A drone's control radio gives off 7 W, nearly all through its flat base. It is mounted over an aluminium plate that serves as heat sink. This part goes between the two. Datum: the middle of the radio's base.

- Radio: 56 wide, 40 long, 12 high. Two M3 screws pass down through it, 12 to either side and 6 behind the datum, into nuts under the plate.
- Plate: flat, and it ends 8 ahead of the datum.
- Two screw heads, 5.7 across and 1.65 high, stand on the plate 21.1 to either side and 10.8 behind the datum. The radio must clear them.
- Heat has to cross with a loss of less than 1 K in the part itself.
- Used outdoors; 100 a year.

The radio must stand above two screw heads and still give its heat to the plate, so I need a solid metal spacer and not feet or foam. I cut it by laser from 6061 sheet, 3 thick. That lifts the radio 1.35 clear of the heads.

The heads leave 36.5 between them. The seat is 35 wide, which keeps about 0.8 on each side, and as long as the radio, 40. Some 35 x 28 mm of it lies on the plate, and 7 W through 3 mm of aluminium over that area cost under 0.2 K. The joints matter more than the metal, so both faces are deburred and left flat for thermal paste.

The radio's own screws pass through two 3.4 holes and clamp the whole pile, so the seat needs no fastening of its own. Corners are rounded to 3.

The model, in build123d:

```python
"""Radio seat. Lifts the radio over the two screw heads.

The origin lies on the plate, 104 behind the datum and 3 below it; -y is ahead.
"""

from build123d import *

SIDES = (-1, 1)
CLEAR = {2.5: 2.9, 3: 3.4, 4: 4.5}  # clearance holes
MODULE_Y = 104
MODULE_SIZE = (56, 40, 12)
PAD_T = 3
MODULE_PAD_Y = 98
RADIO_SEAT_W, RADIO_SCREW_X = 35, 12  # the radio's 7 W pass through its seat and thermal paste into the plate, and it stays 35 K over the air outside
RADIO_SCREWS = [(side * RADIO_SCREW_X, -MODULE_PAD_Y) for side in SIDES]

with BuildPart() as seat:
    with BuildSketch():
        with Locations((0, -MODULE_Y)):
            RectangleRounded(RADIO_SEAT_W, MODULE_SIZE[1], 3)
        with Locations(*RADIO_SCREWS):
            Circle(CLEAR[3] / 2, mode=Mode.SUBTRACT)
    extrude(amount=PAD_T)

result = seat.part
```
